Inside a contact gauge, two conductors at 380 V lie one above the other, and this part keeps them apart. Datum is its underside, which rests on the common conductor, an 8 mm wide strip.

Two 4 mm plastic studs pass up through it, 13 and 24.3 mm below the pointer's axis. On the axis a 2 mm steel pin, connected to the common conductor, ends 3.0 mm above the datum. The part must steady that end.

On top lie, in order, the second conductor (0.8 mm thick, with a 10 mm eye round the axis), a set arm (1 mm) and a wave washer (0.5 mm, 4.3 mm bore). Conductor and arm have 4.4 mm holes. The arm must turn on this part under 14 N from the washer. The next insulator above has a blind 4.4 mm hole, 1.2 mm deep, to be centred here too.

Creepage between the conductors: at least 4 mm. Yearly need: 2,000.

The creepage sets the thickness. A plate 4.2 mm thick keeps the conductors that far apart round its edge and through the stud holes. I mould it in flame-retardant PBT with 30% glass, parted at its back, with 0.5° of draft.

In plan it is a bar 11.2 mm wide with a round end about the axis, so the 10 mm eye is carried all round. It runs down to 28 mm, which leaves 1.6 mm of material beyond the lower 4.2 mm stud hole.

A 4.2 mm journal stands on top for the arm to turn on. It is 3.3 mm high: 0.8 for the conductor, 1 for the arm, 0.5 for the washer and 1 to centre the next insulator.

The steel pin enters from below in a 2.05 mm hole. The hole is blind at 3.2 mm, so solid plastic remains between the live pin and the second conductor.

The part in OpenSCAD (millimetres):

```openscad
// Bridge.

$fn = 96;

PLAY = 0.05;
STUDS = [[0, -13], [0, -24.3]];
STUD_HOLE = 4.2;
FRAME_W = 11.2;
FRAME_END = -28;
SHELF_Z = 22.6;
SHELF_T = 3;
BRIDGE_Z = 36.6;
BRIDGE_T = 4.2;
ARBOR_D = 2;
ARBOR_L = 16;
ARBOR_SEAT = 2;
JOURNAL_D = 4.2;
WAVE_T = 0.5;
JOURNAL_SEAT = 1;
TERMINAL_T = 0.8;
ARM_T = 1;
ARBOR_Z = SHELF_Z + SHELF_T - ARBOR_SEAT;
LOW_Z = BRIDGE_Z + BRIDGE_T + TERMINAL_T;

DRAFT = BRIDGE_T * tan(0.5);
eps = 0.01;

// A bar from the pointer's axis downward, round at the top.
module frame(width, end, height, draft) {
    hull() {
        cylinder(h = height, r1 = width / 2, r2 = width / 2 - draft);
        translate([0, end + width / 2, 0])
            rotate(45)
                cylinder(h = height, r1 = width / sqrt(2),
                         r2 = (width - 2 * draft) / sqrt(2), $fn = 4);
    }
}

// the stud holes widen upward
module stud_holes() {
    for (p = STUDS)
        translate([p.x, p.y, -eps])
            cylinder(h = BRIDGE_T + 2 * eps, r1 = STUD_HOLE / 2,
                     r2 = STUD_HOLE / 2 + DRAFT);
}

module bridge() {
    difference() {
        frame(FRAME_W, FRAME_END, BRIDGE_T, DRAFT);
        stud_holes();
    }
}

// the low set arm turns on this
module journal() {
    cylinder(h = LOW_Z + ARM_T + WAVE_T + JOURNAL_SEAT - BRIDGE_Z, d = JOURNAL_D);
}

module arbor_bore() {
    translate([0, 0, -eps])
        cylinder(h = ARBOR_Z + ARBOR_L + 0.2 - BRIDGE_Z + eps, d = ARBOR_D + PLAY);
}

difference() {
    union() {
        bridge();
        journal();
    }
    arbor_bore();
}
```
